The control panel of a warehouse vehicle is a recessed tray of 2 mm DC01 sheet, 296 × 112 mm inside, whose walls end level with the outside of the body's flat front. The body's opening for it is 302 × 118 mm, and M4 nuts sit in the body at the corners of a 314 × 124 mm rectangle about the same centre. We need the part that holds the tray in place, hides the gap and the raw sheet edges, and lets a fitter take the whole panel out from the front: 200 a year, in the body's colour and touched by hands all day.

A flat frame does all three jobs. It is laser cut from 2 mm DC01, the tray's own sheet, so the two can be welded together and coated as one piece. The weld runs along the inside, where the two are flush, and is ground smooth: outside, the body's edge is only 1 mm from the tray's walls, and a bead there would hold the frame off the body.

The inner edge is 296 × 112 mm, flush with the inside of the tray, so the ends of the tray's walls disappear behind it. Outside it measures 326 × 136 mm. That laps the body by 12 mm at the sides and 9 mm above and below, enough to cover the gap and carry the screws.

Four 4.5 mm holes match the nuts. They lie 6 mm from the outer edges, so a button head 7.6 mm across stays within the frame. The outer corners are rounded to 5 mm for the hands. The laser leaves the front edges sharp, and they stand 2 mm proud of the body where hands pass all day, so they are rounded to 0.5 mm, inside and out, before the frame is welded to the tray and coated.

The model, in CadQuery:

```python
"""Panel bezel."""

import cadquery as cq

SKIN = 2  # sheet thickness
PANEL_W = 296
PANEL_H = 112
BEZEL_W, BEZEL_H, BEZEL_SCREWS = 326, 136, (314, 124)
BEZEL_EDGE = 0.5  # radius of the front edges, which hands touch
CLEARANCE = {3: 3.4, 4: 4.5, 5: 5.5, 6: 6.6, 8: 9, 10: 11, 16: 17.5}  # ISO 273 medium

window = cq.Workplane("XY").rect(PANEL_W, PANEL_H).extrude(SKIN).edges("|Z").fillet(1)

bezel = (
    cq.Workplane("XY")
    .rect(BEZEL_W, BEZEL_H)
    .extrude(SKIN)
    .edges("|Z")
    .fillet(5)
    .cut(window)
    .faces(">Z")
    .edges()
    .fillet(BEZEL_EDGE)
    .faces(">Z")
    .workplane(origin=(0, 0, SKIN))
    .rarray(*BEZEL_SCREWS, 2, 2)
    .hole(CLEARANCE[4])
)

result = bezel
```
